Each shoulder of a toy robot gets a cover that a child snaps on and may tilt by hand. Left and right should be the same piece, 100,000 a year.

Datum: the holding pin's axis, which runs front to back, at the middle of the panel's width.

- The pin's collar ends 3.3 mm in front of the middle. The pin is 4.8 mm thick, swells to 5.0 mm from 0.6 mm in front of the middle on, and has springy lips that spread from 3.15 mm behind it.
- The bracket that holds the pin stands from 4.1 to 10.7 mm in front of the middle. It reaches 3.9 mm outward and 3.6 mm above the axis.
- A hose joint stands 12.2 mm behind the middle.
- The panel hides the joints above the pin up to at least 30 mm; they reach no further out than the axis.
- Knocks and pulls by a child, indoors.

To be tilted by hand, the panel hangs on its pin by friction alone. Two lugs with 4.9 mm holes sit between collar and lips: about 6.1 mm over their outer faces, in 6.45 mm of room. The rear lug is gripped by the swollen end of the pin, and the lips keep it on.

The cover itself is a bent skin, 1.5 mm thick, with a flange up to 3.6 mm deep. It reaches from 2 mm below the pin to 37 mm above it and stands up to 13 mm out, so the bracket and the joints fit behind it. At 23.6 mm wide it clears the hose joint by 0.4 mm.

It is the same on both sides of its middle, so one ABS moulding fits left and right. The mould draws 10° upward from straight out, which eases the steep top edge. Two notches, 2 mm deep, mark the face at top and bottom; pads behind them keep the skin's thickness.

The part in CadQuery (millimetres):

```python
"""Shoulder panel.

The origin is the brief's datum, and y runs along the pin. z points out along the mould's draw, 10° upward from straight out; x points up, and leans 10° inward.
"""

import math
import cadquery as cq

U = 8  # makes blanks and cutters long enough
BEAM_H = 7.4
HOLE_D = 4.9
DRAFT = 0.6
SEAM_DEPTH = 0.2
PANEL_W, PANEL_WALL, PANEL_DEPTH = 23.6, 1.5, 3.6
NOTCH_L, NOTCH_W, NOTCH_DEPTH = 4, 6, 2
SHOULDER_FACE, SHOULDER_TILT = [(-2, 10.5), (12, 12.6), (30.5, 13), (37, 0.5)], 10


def drafted(w, h, centre, start, end, radius=0):
    """Extrudes a rectangle from z = start to z = end, narrowing on the way."""
    sketch = cq.Sketch().rect(w, h)
    if radius:
        sketch = sketch.vertices().fillet(radius)
    return (
        cq.Workplane("XY", origin=(centre[0], centre[1], start))
        .placeSketch(sketch)
        .extrude(end - start, taper=DRAFT)
    )


def across():
    """Workplane in x and z, from which 6 * U reaches through the piece along y."""
    return cq.Workplane("XZ", origin=(0, 3 * U, 0))


def tilted(points, tilt):
    c, s = math.cos(math.radians(tilt)), math.sin(math.radians(tilt))
    return [(u * c - v * s, u * s + v * c) for u, v in points]


def behind(face, depth=0):
    """All that lies `depth` or more behind a panel's show face."""
    points = [cq.Vector(u, v, 0) for u, v in face]
    ways = [(b - a).normalized() for a, b in zip(points, points[1:])]
    points[0], points[-1] = points[0] - ways[0] * 9, points[-1] + ways[-1] * 9
    inward = [cq.Vector(w.y, -w.x, 0) for w in (ways[0], *ways, ways[-1])]
    line = [p + (a + b) * (depth / (1 + a.dot(b))) for p, a, b in zip(points, inward, inward[1:])]
    line = [(p.x, p.y) for p in line]
    (x0, z0), (x1, z1) = line[0], line[-1]
    bends = [cq.selectors.NearestToPointSelector((x, 0, z)) for x, z in line[1:-1]]
    return (
        across()
        .polyline(line + [(x1 + 20, z1), (x1 + 20, -60), (x0 - 20, -60), (x0 - 20, z0)])
        .close()
        .extrude(6 * U)
        .edges(bends[0] + bends[1])
        .fillet(max(3 - depth, 1))
    )


def panel_lug(face, y, width):
    """A lug behind the show face, with its hole along y still to be cut."""
    r, top = BEAM_H / 2, max(v for _, v in face) + 1
    profile = (
        across()
        .moveTo(-r, 0)
        .threePointArc((0, -r), (r, 0))
        .lineTo(r + 0.6, 40)
        .lineTo(-r - 0.6, 40)
        .close()
        .extrude(6 * U)
    )
    return drafted(3 * U, width + 0.2, (0, y), top, -r - 1).intersect(profile).intersect(behind(face))


def panel_pocket(face, w, h, x, depth, radius=0):
    """What is taken from the show face inside a rectangle."""
    top, low = max(v for _, v in face) + 1, min(v for _, v in face) - U
    return drafted(w, h, (x, 0), top, low, radius).cut(behind(face, depth))


def panel_shell(face, notches):
    """A bent skin with a flange all round, and a pad behind each notch."""
    first, last, top, low = face[0][0], face[-1][0], max(v for _, v in face), min(v for _, v in face) - PANEL_WALL
    centre = ((first + last) / 2, 0)
    hollow = drafted(
        last - first - 2 * PANEL_WALL - 0.6, PANEL_W - 2 * PANEL_WALL - 0.4, centre, low - 1, top, 0.3
    ).intersect(behind(face, PANEL_WALL))
    for x in notches:
        hollow = hollow.cut(
            drafted(NOTCH_L + 2 * PANEL_WALL, NOTCH_W + 2 * PANEL_WALL, (x, 0), top, low - 1, 0.3)
        )
    return (
        drafted(last - first, PANEL_W, centre, top + 1, low, 1)
        .intersect(behind(face))
        .cut(behind(face, PANEL_DEPTH))
        .cut(hollow)
    )


SHOULDER_SECTION = tilted(SHOULDER_FACE, SHOULDER_TILT)
SHOULDER_NOTCHES = [SHOULDER_SECTION[0][0] + 1.6, SHOULDER_SECTION[-1][0] - 1.6]

face = SHOULDER_SECTION
panel = panel_shell(face, SHOULDER_NOTCHES)
for y in (-2.2, 2.2):
    panel = panel.union(panel_lug(face, y, 1.9))
panel = panel.cut(across().circle(HOLE_D / 2).extrude(6 * U))

# The notches, and a line across the face at the lowest
for x in SHOULDER_NOTCHES:
    panel = panel.cut(panel_pocket(face, NOTCH_L, NOTCH_W, x, NOTCH_DEPTH, 0.3))
panel = panel.cut(panel_pocket(face, 1, 2 * PANEL_W, SHOULDER_NOTCHES[0] + NOTCH_L / 2, SEAM_DEPTH))

result = panel
```
